- Holds a bunch of motor cables clear behind a servo motor on a robot's elbow, so that they don't rub on the motor as the arm moves.
- The motor is 130 mm square. Its rear cap is held by four M4 screws at ±37.5 mm from the motor's axis both ways; the lower two may be used, as the cap's raised middle runs up between the upper two.
- The bunch is tied on 37.5 mm to one side of the axis and about 90 mm below it, in the plane of the screw heads.
- Pull on the tie: up to 20 N, in any direction.
- Cables must not chafe on it.
- Dusty hall, 0 to 40 °C; 400 a year.

Two screws already stand in the right plane, so a flat strip under their heads is enough and nothing needs bending. I make it an L: one leg lies over both screws, which keeps it from turning, and the other runs out to 98 mm, past the tie.

The strip is 12 mm wide in 2.5 mm sheet. From the nearer screw to the tie is about 53 mm, so 20 N across the sheet gives 20 × 53 / 12.5 mm³ = 85 MPa and moves the end 0.3 mm. Mild steel stands that. The 4.5 mm holes leave 3.7 mm of metal at each side.

On plain edges only friction would hold the tie against a pull along the leg, and it could slide off the end, 8 mm away. So the leg has a notch in each long edge, 6 mm wide and 1.5 mm deep, centred 90 mm from the motor's axis. The 9 mm left between them is ample, as there is hardly any bending at the tie.

It is laser cut, with its outer corners rounded to 3 mm. Tumbling takes the sharp edge off for the cables, and zinc keeps off rust.

The model, in build123d:

```python
"""Cable stay. The origin is on the motor's axis, on the cap's rear face; +y points down on the robot, and +z away from the motor."""

import math
from collections import namedtuple
from build123d import *

Key = namedtuple("Key", "w h length sunk")  # DIN 6885 A
Bearing = namedtuple("Bearing", "bore od width")
Motor = namedtuple("Motor", "side length flange spigot circle screw shaft reach draw key skirt dome bearing")
CLEAR = {3: 3.4, 4: 4.5, 5: 5.5, 6: 6.6, 8: 9, 10: 11, 12: 13.5, 16: 17.5}


def polar(r, angle, about=(0, 0)):
    return (about[0] + r * math.cos(math.radians(angle)), about[1] + r * math.sin(math.radians(angle)))


def circle_of(r, count, first=0.0):
    return [polar(r, first + 360 * k / count) for k in range(count)]


KEY_8 = Key(8, 7, 32, 4)
WRIST_MOTOR = Motor(side=130, length=155, flange=14, spigot=110, circle=145, screw=8, shaft=24, reach=47, draw=8, key=KEY_8, skirt=12, dome=36, bearing=Bearing(30, 55, 13))
STAY_WIDTH, STAY_END = 12, 98  # the strip that holds the wrist motors' branch behind the tilt motor
SHEET = 2.5
TIE_AT, TIE_NOTCH = 90, (6, 1.5)  # a notch in each edge of the leg, width and depth, keeps the tie from sliding off


def outline(points, radius=0):
    """A face through the points, with its corners rounded by radius or by a point's own third number."""
    corners = [p[:2] for p in points]
    if sum(a[0] * b[1] - a[1] * b[0] for a, b in zip(corners, corners[1:] + corners[:1])) < 0:
        corners.reverse()
    with BuildSketch() as sketch:
        Polygon(*corners, align=None)
        for x, y, *own in points:
            if r := own[0] if own else radius:
                fillet(sketch.vertices().sort_by_distance((x, y, 0))[0], r)
    return sketch.sketch.face()


def stay_outline():
    """An L over two screws of the tilt motor's cap."""
    near, far = (cap_screws(WRIST_MOTOR)[0][0] + side * STAY_WIDTH / 2 for side in (-1, 1))
    return [(far, near, 3), (far, STAY_END, 3), (near, STAY_END, 3), (near, far, 3), (-far, far, 3), (-far, near, 3)]


def cap_screws(motor):
    return circle_of(motor.side / 2 - 12, 4, 45)


with BuildPart() as stay:
    extrude(outline(stay_outline()), SHEET)
    with Locations(*cap_screws(WRIST_MOTOR)[:2]):
        Hole(CLEAR[4] / 2)
    with Locations(*[(cap_screws(WRIST_MOTOR)[0][0] + side * STAY_WIDTH / 2, TIE_AT) for side in (-1, 1)]):
        Box(2 * TIE_NOTCH[1], TIE_NOTCH[0], 3 * SHEET, mode=Mode.SUBTRACT)

result = stay.part
```
